This is the left wall of the base of a desktop dispensing machine; 300 are needed a year. Sizes run from its outer face (x), its front end (y) and the bench (z).
- A 10 mm deck rests on it, top at z 132, edge at x 25, screwed from below. Two 4 mm dowels stand out of its underside at x 34, y 53 and 473.
- A sheet floor slides in from the rear, underside at z 28, edge at x 11.5.
- Rubber feet 20 high take M6 screws at x 20.5, y 29 and 514.
- A bridge column stands against the outer face, on M6 screws at y 425.5 and 481.5, z 45 and 105. It is squared at assembly and must keep that position.
- Cables pass into the column at y 463, z 75, through a bush whose flange is 26 mm across.
- Front and rear panels meet the ends, 542 apart. The rear one takes M4 screws at x 6, z 24.5 and 132.
- The column passes on 17.5 N sideways at z 568.
- Wires run under the deck's edge. Glue may spill.

Deck and floor need support along the whole length, so this is one extrusion in 6063-T6, sawn to 542 mm and drilled in a jig. The section has a 5 mm wall, a ledge 6.5 mm thick under the deck and an 8 mm sill that carries the floor and takes the feet's M6 threads. The wall's top stands 8 mm above the deck as a rim against spills.

The column's side load gives 17.5 N x (568 - 75) mm = 8.6 N m, or about 145 N on each row of screws, 60 mm apart. A 5 mm wall would hold only five turns of M6, so two ribs thicken it to 10 mm at those levels.

Two 4 mm dowel holes go through the ribs, reamed together with the column once it is square. Two more go through the ledge for the deck's dowels, reamed together with the deck once it is squared and screwed on, before the dowels are pressed in. Threads under the ledge take wire clips, and a 27 mm hole leaves room for the bush in the column's cable way.

The model, in CadQuery:

```python
"""Left side frame."""

import cadquery as cq

PITCH = {4: 0.7}  # ISO 261 coarse
CLEARANCE = {4: 4.5}  # ISO 273 medium
LEAD_IN = 0.3
DOWEL_D, DOWEL_TIGHT, DOWEL_SLIP = 4, 0.02, 0.03  # ISO 2338; two dowels each keep the column and the deck in place


def both(half, middle=0):
    return (middle - half, middle + half)


def turned(profile):
    """A cutter along +Z from its (radius, depth) points."""
    return cq.Workplane("XZ").polyline(profile).close().revolve(360, (0, 0, 0), (0, 1, 0)).val()


def tapped(screw, thread):
    """A blind tapped hole, drilled two pitches deeper than its thread; the thread stands at its major diameter."""
    d, depth = screw - PITCH[screw], thread + 2 * PITCH[screw]
    return turned([(0, 0), (screw / 2, 0), (screw / 2, thread), (d / 2, thread), (d / 2, depth), (0, depth + 0.3 * d)])


def reamed(size, wall):
    """A hole for a dowel, through the wall."""
    return turned([(0, 0), (size / 2 + LEAD_IN, 0), (size / 2, LEAD_IN), (size / 2, wall), (0, wall)])


BASE_W, BASE_D, BASE_TOP, FOOT_H = 485, 610, 140, 20
DECK_TOP, DECK_T, DECK_W, DECK_FRONT = 132, 10, 435, 52
REAR_T = 2
SILL_T, SILL_W = 8, 28
FLOOR_Z, REAR_Y = FOOT_H + SILL_T, BASE_D - REAR_T
COLUMN_D, COLUMN_FRONT = 105, 467
BOLT_LEVELS = (45, 105)
WAY_D = 24
WAY_Y = 529
WAY_Z = 75
BUSH_ROOM = 3
FRONT_D, BOLT_PAD = 66, 10
COLUMN_Y = COLUMN_FRONT + COLUMN_D / 2 - FRONT_D

DECK_UNDER, LEDGE_T, LEDGE_X, RIM_W, SIDE_L = DECK_TOP - DECK_T, 6.5, 34, 12.5, REAR_Y - FRONT_D
SEAL_GAP = 2
DECK_L = REAR_Y - SEAL_GAP - DECK_FRONT
SILL_X = 222
CLIP_YS, CLIP_TAB = (160, 310, 500), 8  # clips under the ledges: mains wires on the right, the front panel's leads on the left

# section, with each corner's radius as its third number
step, ledge = (BASE_W - DECK_W) / 2 - 0.5, DECK_UNDER - LEDGE_T
pads = [c for z in reversed(BOLT_LEVELS) for c in ((5, z + 9), (BOLT_PAD, z + 6), (BOLT_PAD, z - 6), (5, z - 9))]
corners = [
    (0, FOOT_H, 1.5), (0, BASE_TOP, 1.5), (RIM_W, BASE_TOP, 1), (RIM_W, DECK_TOP),
    (step, DECK_TOP), (step, DECK_UNDER), (41, DECK_UNDER), (41, ledge),
    (step - 5, ledge), (step - 5, DECK_TOP - 6), (5, DECK_TOP - 6, 2), *pads,
    (5, FLOOR_Z, 3), (SILL_W, FLOOR_Z, 1), (SILL_W, FOOT_H, 1.5),
]

frame = cq.Workplane("XZ").polyline([c[:2] for c in corners]).close().extrude(-SIDE_L)
for corner in corners:
    if len(corner) == 3:
        x, z, radius = corner
        frame = frame.edges(cq.selectors.NearestToPointSelector((x, SIDE_L / 2, z))).fillet(radius)

# ledge: clearance holes for the deck's M4 screws, M4 threads for the clips, slip holes for the deck's dowels
under_ledge = cq.Workplane("XY", origin=(LEDGE_X, 0, ledge))
deck_screws = under_ledge.center(0, SIDE_L / 2).rarray(1, 120, 1, 5).circle(CLEARANCE[4] / 2).extrude(LEDGE_T)
clip_screws = under_ledge.pushPoints([(0, y + CLIP_TAB - FRONT_D) for y in CLIP_YS]).circle(4 / 2).extrude(LEDGE_T)
deck_middle = (LEDGE_X, DECK_FRONT + DECK_L / 2 - FRONT_D, DECK_UNDER)
deck_slip = reamed(DOWEL_D + DOWEL_SLIP, LEDGE_T)
deck_dowels = (
    cq.Workplane(cq.Plane(deck_middle, (1, 0, 0), (0, 0, -1)))
    .pushPoints([(0, y) for y in both(210)])
    .eachpoint(lambda loc: deck_slip.moved(loc), True)
)
frame = frame.cut(deck_screws).cut(clip_screws).cut(deck_dowels)

# sill: M6 threads for the feet
foot_screws = (
    cq.Workplane("XY", origin=(BASE_W / 2 - SILL_X, 0, FOOT_H))
    .pushPoints([(0, y - FRONT_D) for y in (95, 580)])
    .circle(6 / 2)
    .extrude(SILL_T)
)
frame = frame.cut(foot_screws)

# rear end: blind M4 threads for the rear panel
rear_thread = tapped(4, 8)
rear_screws = (
    cq.Workplane("XZ", origin=(0, SIDE_L, 0))
    .pushPoints([(6, z) for z in (FOOT_H + 4.5, DECK_TOP)])
    .eachpoint(lambda loc: rear_thread.moved(loc), True)
)
frame = frame.cut(rear_screws)

# wall: M6 threads and dowels for the column, and the way's opening
column_bolts = (
    cq.Workplane("YZ")
    .pushPoints([(y, z) for y in both(28, COLUMN_Y) for z in BOLT_LEVELS])
    .circle(6 / 2)
    .extrude(BOLT_PAD)
)
column_press = reamed(DOWEL_D - DOWEL_TIGHT, BOLT_PAD)
side_dowels = (
    cq.Workplane("YZ")
    .pushPoints(list(zip(both(40, COLUMN_Y), BOLT_LEVELS)))
    .eachpoint(lambda loc: column_press.moved(loc), True)
)
side_way = cq.Workplane("YZ").center(WAY_Y - FRONT_D, WAY_Z).circle((WAY_D + BUSH_ROOM) / 2).extrude(5)
frame = frame.cut(column_bolts).cut(side_dowels).cut(side_way)

result = frame
```
